Please design the lower body shell of a walking toy, used on indoor floors. Datum: x from the mid-plane, y from the middle of the hip rows toward the tail, z from the floor.

- Back shell: meets it at z 49; half width 28.5 at y -46, 41.5 at y 22; tail at y 86. Screws (2.6 mm) at (±26, 50.5) and (±16, 70), into bosses ending at z 58.
- Head: screwed through ears at (±19, -53).
- Gear case: two screws at (0, ±22), seats at z 25.1. Its side plates' feet, 12 wide, stand on the floor at y ±19 with outer faces at x ±19.3, and must not spread.
- Hip levers: at y ±9.5 and ±28.5, cross x ±38 with undersides at z 34.6, dipping 0.4. Their forked inner ends sweep 8.8 to either side, and the crank pins in the forks 6.4. No finger may reach the cranks inside them.
- Four AA cells, 14.5 by 50.5, pip 1 high and 5.5 across. Plus contacts reach 1.1 off the end walls; a reversed cell must not touch them.
- A door locked by an M2.5 screw, a switch 12.7 by 6.9, and a 1.8 mm cord.

We need 100,000 a year.

Nearly every neighbour lands on this shell, so one ABS moulding with walls of about 2 mm carries them all and fixes their places. The belly is cut flat at z 22, and the battery bay hangs below it to z 6.6.

The four cells lie side by side in 14.8 mm troughs. At each pole, ribs stand 1.7 mm off the end wall with a gap of 6.4 mm. The pip enters and meets the contact at 1.1; a cell's flat end stops on the ribs 0.6 short of it.

A wall 1.7 mm thick at its foot rises to z 33.7 outside the cranks. That is 0.9 under the levers, enough for their 0.4 dip. Posts between the levers go higher, to 37.6.

The front needs closing too. The front crank pins sweep to y -34.9 and the cut-out in the belly's side runs to y -38.4: if the wall ended at y -30, a finger would get in to them through an 8.4 mm gap. So the wall and its ledge run on to y -40.1, and a cross wall 1.7 mm thick, with its inner face at y -38.4, joins them to the belly's side up to z 48. The forks reach y -37.3 and clear it by 1.1. Both its faces lean forward, so that it draws straight.

Screw towers reach from the floor up to the back's bosses, so all heads are driven from below. Conical seats centre the gear case. A post holds the door's brass insert, and two 2.4 mm holes take the cord. The slots for the door's tabs need one slide from the tail; the rest draws straight.

The part in build123d (millimetres):

```python
"""Belly."""

import functools
import math
from bisect import bisect
from itertools import accumulate
from build123d import *

DRAFT = 0.6  # on ribs, bosses and bores
SHELL_DRAFT = 1.5
WALL = 2
PLAY = 0.2  # on the diameter of a running fit
SCREW_HOLE = 2.9
BOSS_D = 5.5
WELL_D = 5.8  # room for a screw's head and its driver
BODY = [(-46, 28.5, 68, 18, 4), (-32, 32, 73.5, 9, 4), (-14, 36.5, 78.5, 6, 4.4), (4, 40, 81, 4, 4.4), (22, 41.5, 82, 1, 4.2), (86, 40, 80, -2, 3.6)]
TAIL = (40, "dome")
BELLY_FULLNESS = 2.4
SEAM_Z, FLOOR_Z, NECK_Y, NECK_WALL = 49, 22, -45.5, 1.6
LIP = 1.05
LIP_HIGH = 0.95
SHELL_SCREWS = [(26, 50.5, 73.5), (16, 70, 70)]  # x each side, y, top of the pilot
SHELL_BOSS_Z = 58
TONGUE_X = 19
TONGUE_Y = -53
TONGUE_W = 8
HIP_NOTCH_X, HIP_NOTCH_Y = 22, 38.4
GUARD_X, GUARD_Y, GUARD_TOP, GUARD_POST = (37.7, 39.4), (-40.1, 36.4), 33.7, (4, 37.6)  # wall under the hips, and width and top of its posts: they keep fingers out from between the forks
GUARD_END_TOP = 48  # of the cross wall that closes the guard in front
LEASH_HOLES, LEASH_HOLE_D = [(-33, 42), (-32.8, 47)], 2.4
CELL_PITCH = 14.6
CELL_Z = 15.4
TROUGH_D = 14.8
BAY_W, BAY_L, BAY_Y, BAY_WALL, BAY_Z = 58.8, 57, 31, 1.8, 6.6
POLE_RIB, POLE_RIB_Z, POLE_GAP = 1.7, 11.5, 6.4  # only a cell's pip (5.5 across, 1 high) reaches a plus contact
MARK_L, MARK_W, MARK_Y = 5, 1.2, 15  # signs of polarity
DOOR_T = 1.5
DOOR_TAB_W = 8
DOOR_SCREW_Y = -5.5
DOOR_SEAT_Z = 15.2
INSERT_D, INSERT_L = 3.5, 4  # the hole that the insert's maker asks for; its knurl, 0.4 larger, melts into it
CONTACT_T = 0.38
CONTACT_W = 9.6
CONTACT_TAG = 2.6
CONTACT_BARB = 0.25
CONTACT_PLAY = 0.12
SWITCH_Y = 69
SWITCH_L = 12.7
SWITCH_W = 6.9
SWITCH_TRAVEL = 4
CASE_X = 17.5
PLATE_T = 1.8
PLATE_X = CASE_X + PLATE_T
FOOT_Y = 22
FOOT_Z = 25.1
FOOT_SINK = 1.1
PLATE_FOOT_W = 12
MODULE = 0.5
CRANK = 22
IDLER = 16
CRANK_Z = 34
HIP_PITCH = MODULE * (CRANK + IDLER)
SIDES = {-1: "right", 1: "left"}
ALONG_Y = Plane((0, 0, 0), (0, 1, 0), (0, 0, 1))


def section(x, y0, y1, z0, z1, n, mid, slope, side):
    """The outline across X at x: y0 to y1 wide at height mid, z0 to z1 high. n: 2 an ellipse, 3 full, 6 nearly square; (above, below) if they differ. Both halves lean in from mid by slope, the draft."""
    y, half, edges = (y0 + y1) / 2, (y1 - y0) / 2, []
    for high, power in zip((z1 - mid, z0 - mid), n if isinstance(n, tuple) else (n, n)):
        if abs(high) < 1e-6:
            edges.append(Edge.make_line((x, y1, mid), (x, y0, mid)))
            continue
        lean = min(slope * abs(high), 0.6 * half)
        turns = [k * math.pi / 400 for k in range(401)]
        rise = [abs(math.sin(t)) ** (2 / power) if 0 < k < 400 else 0 for k, t in enumerate(turns)]
        fine = [Vector(x, y + (half - lean * r) * math.copysign(abs(math.cos(t)) ** (2 / power), math.cos(t)), mid + high * r) for t, r in zip(turns, rise)]
        run = [0, *accumulate((b - a).length for a, b in zip(fine, fine[1:]))]
        spots = [(bisect(run, s := run[-1] * k / 12) - 1, s) for k in range(1, 12)]
        points = [fine[0], *(fine[i] + (fine[i + 1] - fine[i]) * ((s - run[i]) / (run[i + 1] - run[i])) for i, s in spots), fine[-1]]
        ways = [Vector(0, -lean, way * high).normalized() * (run[-1] / 12) for way in (1, -1)]
        edges.append(Edge.make_spline(points, ways, parameters=list(range(13)), scale=False))
    return Wire([edges[side < 0], Edge.make_line((x, y0, mid), (x, y1, mid))] if side else edges)


def rounded(s, depth, how):
    """Rows that close the end s over depth: a "dome", a barrel about "y" or "z" (which narrows at its tip, for draft), or "flat" with an edge of that radius."""
    x, y0, y1, z0, z1, n, mid = s
    y, out = (y0 + y1) / 2, []
    for f in (0.12, 0.2, 0.3, 0.4, 0.5, 0.6, 0.7, 0.8, 0.87, 0.93, 0.97, 0.99, 1):
        fy, fz = {"dome": (f, f), "y": (1, f), "z": (f, 1 - (1 - f) ** 4 * 1.3), "flat": (1, 1)}[how]
        edge = abs(depth) * (1 - f) * (how == "flat")
        out.append((x + depth * (1 - math.sqrt(1 - f * f)), y + (y0 - y) * fy + edge, y + (y1 - y) * fy - edge, mid + (z0 - mid) * fz + edge, mid + (z1 - mid) * fz - edge, n, mid))
    return out


def even(rows):
    """Rows at even steps, on curves that pass through the given ones and never overshoot them: a loft through uneven sections bulges."""
    flat = [(*r[:5], *(r[5] if isinstance(r[5], tuple) else (r[5], r[5])), r[6]) for r in rows]
    steps = [math.hypot(b[0] - a[0], max(abs(v - u) for u, v in zip(a[1:5], b[1:5]))) for a, b in zip(flat, flat[1:])]
    rates = [[(v - u) / h for u, v in zip(a, b)] for a, b, h in zip(flat, flat[1:], steps)]
    slopes = [rates[0], *([2 * p * q / (p + q) if p * q > 0 else 0 for p, q in zip(a, b)] for a, b in zip(rates, rates[1:])), rates[-1]]
    out, count = [], min(max(round(sum(steps) / 15), 20), 40)
    for i in range(count):
        s, k = i * sum(steps) / (count - 1), 0
        while k < len(steps) - 1 and s > steps[k]:
            s, k = s - steps[k], k + 1
        t, h = s / steps[k], steps[k]
        r = [(1 + 2 * t) * (1 - t) ** 2 * a + t * (1 - t) ** 2 * h * p + t * t * (3 - 2 * t) * b + t * t * (t - 1) * h * q for a, b, p, q in zip(flat[k], flat[k + 1], slopes[k], slopes[k + 1])]
        out.append((*r[:5], (r[5], r[6]), r[7]))
    return out


def laid(rows, wall, start, end, past):
    rows = [(*r[:5], r[5] if len(r) > 5 else 2.5, r[6] if len(r) > 6 else (r[3] + r[4]) / 2) for r in rows]
    if wall:
        slope = lambda k, i: (rows[min(k + 1, len(rows) - 1)][i] - rows[max(k - 1, 0)][i]) / (rows[min(k + 1, len(rows) - 1)][0] - rows[max(k - 1, 0)][0])
        rows = [(r[0], *(r[i] + wall * math.hypot(1, slope(k, i)) * (1 if i % 2 else -1) for i in range(1, 5)), *r[5:]) for k, r in enumerate(rows)]
    for way, how in ((1, start), (-1, end)):
        first, rest = (rows[0], rows[1:]) if way > 0 else (rows[-1], rows[-2::-1])
        first = (first[0] + way * (wall if how else -past * bool(wall)), *first[1:])
        rows = ((rounded(first, way * max(how[0] - wall, 1), how[1]) if how else [first]) + rest)[::way]
    return even(rows)


def body(rows, wall=0.0, start=None, end=None, side=0, past=1.0, draft=1.5, at=Plane.XY):
    """A smooth solid along X through rows (x, y0, y1, z0, z1, n, mid); n and mid may be left off; mid = z0 (a flat bottom) is for solid bodies with square or dome ends only.
    start, end: (depth, "dome", "y", "z" or "flat") closes that end inside the first or last x, round or with an edge radius, and the next row lies further in than depth; None cuts it square and leaves it open.
    With wall: the room inside, which runs past an open end. side: 1 or -1 gives only what lies above or below mid; a room then reaches 1 past it, so that a half shell is the one less the other. at: where X, Y and Z lie."""
    rows = [(*r[:6], r[6] - side * bool(wall)) for r in laid(rows, wall, start, end, past)]
    near = [(rows[max(k - 1, 0)], rows[min(k + 1, len(rows) - 1)]) for k in range(len(rows))]
    steep = [min(math.hypot(1, max(abs(b[1] - a[1]), abs(b[2] - a[2])) / (b[0] - a[0])), 4) for a, b in near]
    return Solid.make_loft([at * section(*r, math.tan(math.radians(draft)) * s, side) for r, s in zip(rows, steep)])


@functools.cache
def body_skin(side, wall=0.0):
    """The back (side 1) or the belly (side -1), or with wall the room in it."""
    rows = [(y, -half, half, keel, top, (full, BELLY_FULLNESS), SEAM_Z) for y, half, top, keel, full in BODY]
    return body(rows, wall, end=TAIL, side=side, draft=SHELL_DRAFT, at=ALONG_Y)


def lean(length, draft=DRAFT):
    return abs(length) * math.tan(math.radians(draft))


def cone(start, end, d, draft=DRAFT):
    """A boss or hole of diameter d at start that narrows toward end; a negative draft widens it."""
    way = Vector(end) - Vector(start)
    at = Plane(start, z_dir=way)
    return Solid.make_cone(d / 2, d / 2 - lean(way.length, draft), way.length, at) if draft else Solid.make_cylinder(d / 2, way.length, at)


def pad(x, y, z, draft=DRAFT, at=Plane.XY):
    """A block over the ranges x and y at z[0] that narrows toward z[1]."""
    steps = [(z[0], 0), (z[1], lean(z[1] - z[0], draft))]
    return Solid.make_loft([at * Wire.make_polygon([(x[0] + s, y[0] + s, h), (x[1] - s, y[0] + s, h), (x[1] - s, y[1] - s, h), (x[0] + s, y[1] - s, h)]) for h, s in steps], True)


def span(middle, width):
    return middle - width / 2, middle + width / 2


def above(z):
    return pad((-150, 150), (-150, 150), (z, z + 150), 0)


def below(z):
    return pad((-150, 150), (-150, 150), (z, z - 150), 0)


def before(y, side):
    """All in front of a wall at y that leans back from the seam."""
    return pad((-150, 150), (-150, y), (SEAM_Z - side * 2, SEAM_Z + side * 60), -DRAFT)


def tongue(x, z0, z1):
    """An ear on the neck that reaches into the head."""
    return pad(span(x, TONGUE_W), (TONGUE_Y - TONGUE_W / 2, NECK_Y + 1), (z0, z1))


BAY_ENDS = span(BAY_Y, BAY_L)
CELL_X = [(k - 1.5) * CELL_PITCH for k in range(4)]
TAGS = [CELL_X[0], CELL_X[-1]]  # plus and minus, at the rear: only these two contacts reach into the body
DOOR_TOP = BAY_Z + DOOR_T
DOOR_SLOT_Z = (DOOR_TOP - 0.5, DOOR_TOP + 0.7)


def plus_end(k):
    """The wall, front (0) or rear (1), at the plus pole of cell k."""
    return 1 - k % 2


def off_wall(end, near, far):
    """The range of y between these distances from the bay's front (0) or rear (1) wall."""
    return sorted(BAY_ENDS[end] + (1 - 2 * end) * distance for distance in (near, far))


def hip_notch(s):
    return pad(span(s * (HIP_NOTCH_X + 20), 40), span(0, 2 * HIP_NOTCH_Y), (FLOOR_Z + WALL + 0.2, SEAM_Z + 5), -DRAFT)


IDLERS = [((k - 1) * HIP_PITCH, CRANK_Z) for k in range(3)]

inside, sill = FLOOR_Z + WALL, FLOOR_Z + WALL + 0.2
bay = span(0, BAY_W), BAY_ENDS
with BuildPart() as belly:
    add((body_skin(-1) & above(FLOOR_Z)) - before(NECK_Y, -1))
    add((body_skin(1, LIP) & below(SEAM_Z + LIP_HIGH) & above(SEAM_Z - 0.5)) - before(-HIP_NOTCH_Y - 3, 1))  # lip
    add((body_skin(-1, WALL) & above(inside)) - before(NECK_Y + NECK_WALL, -1), mode=Mode.SUBTRACT)
    add([hip_notch(s) for s in SIDES], mode=Mode.SUBTRACT)
    # Guards round the cranks and forks; the levers pass over them, between posts
    for s in SIDES:
        wall = sorted(s * x for x in GUARD_X)
        add(pad(sorted((s * HIP_NOTCH_X, s * GUARD_X[1])), GUARD_Y, (sill, FLOOR_Z), 30))
        add(pad(wall, GUARD_Y, (sill, GUARD_TOP)))
        add([pad(wall, span(y, GUARD_POST[0] + 0.3), (sill, GUARD_POST[1])) for y, _ in IDLERS])
        # Cross wall from the guard's front end to the belly's side; both faces lean forward, as the notch does, so that it draws straight
        end = pad(sorted((s * HIP_NOTCH_X, s * GUARD_X[1])), (GUARD_Y[0] - 1, -HIP_NOTCH_Y), (sill, GUARD_END_TOP)) - before(GUARD_Y[0] - lean(SEAM_Z + 2 - sill), -1)
        add(end - body_skin(-1, WALL / 2))
    add(pad(span(0, 2 * GUARD_X[0]), (-HIP_NOTCH_Y, GUARD_Y[1]), (inside, sill), 0), mode=Mode.SUBTRACT)
    # Battery bay: its front wall stops at the door, which slides back into two slots
    add(pad(span(0, BAY_W + 2 * BAY_WALL + 0.8), span(BAY_Y, BAY_L + 2 * BAY_WALL + 0.8), (FLOOR_Z + 1, BAY_Z)))
    add(pad(*bay, (FLOOR_Z, BAY_Z - 1), -DRAFT), mode=Mode.SUBTRACT)
    add(pad(span(0, BAY_W + 0.4), span(BAY_ENDS[0], 8), (DOOR_TOP, BAY_Z - 1), -DRAFT), mode=Mode.SUBTRACT)
    for s in SIDES:
        add(pad(span(s * CELL_PITCH, DOOR_TAB_W + 0.6), span(BAY_ENDS[1] + 1, 4), DOOR_SLOT_Z, 0), mode=Mode.SUBTRACT)
    # Each cell lies in a trough. Each contact stands in a groove behind two ribs, which keep a reversed cell off the plus contact
    add([pad(span(0, BAY_W + 1), off_wall(end, -0.8, POLE_RIB), (FLOOR_Z, POLE_RIB_Z)) for end in (0, 1)])
    for k, x in enumerate(CELL_X):
        add(cone((x, BAY_ENDS[0] + POLE_RIB, CELL_Z), (x, BAY_ENDS[1] - POLE_RIB, CELL_Z), TROUGH_D, 0), mode=Mode.SUBTRACT)
        for end in (0, 1):
            plus, y, down = end == plus_end(k), BAY_Y + (2 * end - 1) * MARK_Y, (FLOOR_Z, POLE_RIB_Z - 1)
            add(pad(span(x, CONTACT_W + 2 * CONTACT_BARB - 0.1), off_wall(end, 0, CONTACT_T + CONTACT_PLAY), down, -DRAFT), mode=Mode.SUBTRACT)
            add(pad(span(x, POLE_GAP), off_wall(end, CONTACT_T, POLE_RIB + 1), down, -DRAFT), mode=Mode.SUBTRACT)
            bars = [(MARK_L, MARK_W), (MARK_W, MARK_L)][:1 + plus]
            add([pad(span(x, a), span(y, b), (FLOOR_Z, CELL_Z + TROUGH_D / 2 + 0.2), 0) for a, b in bars], mode=Mode.SUBTRACT)
    add([pad(span(x, CONTACT_TAG + PLAY), off_wall(1, 0, CONTACT_T + CONTACT_PLAY), (FLOOR_Z, inside + 1), 0) for x in TAGS], mode=Mode.SUBTRACT)
    # Post for the door's knurled M2.5 insert
    seat = DOOR_SEAT_Z
    add(cone((0, DOOR_SCREW_Y, seat), (0, DOOR_SCREW_Y, FLOOR_Z + 1), 2 * INSERT_D, -DRAFT))
    add(cone((0, DOOR_SCREW_Y, seat), (0, DOOR_SCREW_Y, seat + INSERT_L + 2), INSERT_D, 0), mode=Mode.SUBTRACT)
    add(cone((0, DOOR_SCREW_Y, seat + INSERT_L + 2), (0, DOOR_SCREW_Y, inside + 1), INSERT_D + 0.4, -DRAFT), mode=Mode.SUBTRACT)
    for s in SIDES:
        # Seats of the gear case's feet
        add(cone((0, s * FOOT_Y, inside), (0, s * FOOT_Y, FOOT_Z + 1.5), BOSS_D + 2.8))
        add(cone((0, s * FOOT_Y, FOOT_Z), (0, s * FOOT_Y, FOOT_Z + 2), BOSS_D + PLAY, -10), mode=Mode.SUBTRACT)
        add(cone((0, s * FOOT_Y, FOOT_Z), (0, s * FOOT_Y, FLOOR_Z), SCREW_HOLE, 0), mode=Mode.SUBTRACT)
        add(cone((0, s * FOOT_Y, FLOOR_Z + FOOT_SINK), (0, s * FOOT_Y, FLOOR_Z), WELL_D - 0.4, 0), mode=Mode.SUBTRACT)
        for y in (-HIP_PITCH, HIP_PITCH):  # the legs' load would spread the side plates' feet
            add(pad(span(s * (PLATE_X + 1.2), 2.2), span(y, PLATE_FOOT_W), (inside, inside + 2.5), 10))
        for x, y, _ in SHELL_SCREWS:
            add(cone((s * x, y, SHELL_BOSS_Z), (s * x, y, inside - 1), WELL_D + 2.4, -DRAFT))
            add(cone((s * x, y, SHELL_BOSS_Z - WALL), (s * x, y, FLOOR_Z), WELL_D - 0.4, -DRAFT), mode=Mode.SUBTRACT)
            add(cone((s * x, y, SHELL_BOSS_Z), (s * x, y, SHELL_BOSS_Z - WALL), SCREW_HOLE, 0), mode=Mode.SUBTRACT)
        add(tongue(s * TONGUE_X, SEAM_Z, SEAM_Z - WALL))
        add(cone((s * TONGUE_X, TONGUE_Y, SEAM_Z), (s * TONGUE_X, TONGUE_Y, SEAM_Z - WALL), SCREW_HOLE, 0), mode=Mode.SUBTRACT)
    # Pocket and slot of the switch
    add(pad(span(0, SWITCH_L + 2.8), span(SWITCH_Y, SWITCH_W + 2.8), (inside, inside + 5)))
    add(pad(span(0, SWITCH_L + 0.1), span(SWITCH_Y, SWITCH_W + 0.1), (inside, inside + 6), -DRAFT), mode=Mode.SUBTRACT)
    add(pad(span(0, SWITCH_TRAVEL + 5), span(SWITCH_Y, 4), (inside, FLOOR_Z), 0), mode=Mode.SUBTRACT)
    for x, y in LEASH_HOLES:
        add(cone((x, y, inside + 1), (x, y, FLOOR_Z), LEASH_HOLE_D, 0), mode=Mode.SUBTRACT)

result = belly.part
```
